A tray handle turns on this pin, and 200,000 are needed each year.

With z = 0 at mid-height, two steel ears, each 0.8 thick, have outer faces at z = ±13.3 mm. The upper hole is 2.5 with a 90° seat opening to 3.3; the lower hole is 2.0. Between them the handle's two knuckles, bored 2.5, fill z = ±5.1 to ±12.4, with a coil spring of 3.3 bore in the middle.

If the tray jams, the handle loads the pin sideways with 340 N, shared by the two ears. The ears must stay at their distance so that the handle keeps turning freely. The bay's roof and floor allow no more than 0.5 mm beyond either ear. The pin goes in from above, once the handle and its spring are in place, and must never come out. The swing is 45°, 500 times.

The pin must fix two thin ears without squeezing the handle between them. A shoulder does that: the 2.4 shank stops on the lower ear's inner face, and only a 1.9 tail goes through.

At 340 N each end carries 170 N. The tail's solid section at the shoulder sees 170 / 2.84 = 60 MPa in shear, which soft C10C steel takes. That steel also suits cold heading, which makes head and neck without cutting, and zinc plating follows.

The head is 4.3 wide and only 0.3 high. A cone beneath it fills the 90° seat and centres the pin. The tail has a 1.2 bore, so its thin rim rolls outward to 3.1 without swelling the shank. It too ends 0.3 proud, inside the 0.5 allowed.

The knuckles' 2.5 bores leave 0.1 of running play.

The model, in CadQuery:

```python
"""Pivot pin."""

import cadquery as cq

SHEET = 0.8
HALF = 13.3
BORE = 2.5
PIN_D = 2.4
PIN_HEAD = (4.3, 0.3)
PIN_SEAT, TAIL_D, TAIL_BORE, PIN_TAIL = (BORE, 3.3, 90), 1.9, 1.2, (3.1, 0.3)


def pin_section(staked=True):
    """Radius and height of the pin's corners. Its shoulder spaces the ears, and its hollow tail rolls over without swelling the shank."""
    (head_d, head_h), (rim_d, rim_h), r, seat, tail, bore = PIN_HEAD, PIN_TAIL, PIN_D / 2, PIN_SEAT[1] / 2, TAIL_D / 2, TAIL_BORE / 2
    end = -HALF - rim_h * (1 if staked else (rim_d**2 - TAIL_BORE**2) / (TAIL_D**2 - TAIL_BORE**2))
    rim = [(tail, -HALF), (rim_d / 2, -HALF), (rim_d / 2, end)] if staked else [(tail, end + 0.15), (tail - 0.15, end)]
    return [(0, HALF + head_h), (head_d / 2 - 0.2, HALF + head_h), (head_d / 2, HALF + 0.1), (head_d / 2, HALF), (seat, HALF), (r, HALF + r - seat),
            (r, SHEET - HALF), (tail, SHEET - HALF), *rim, (bore, end), (bore, -HALF), (0, SHEET / 2 - HALF)]


staked = True

pin = cq.Workplane("XZ").polyline(pin_section(staked)).close().revolve(360, (0, 0, 0), (0, 1, 0))

result = pin
```
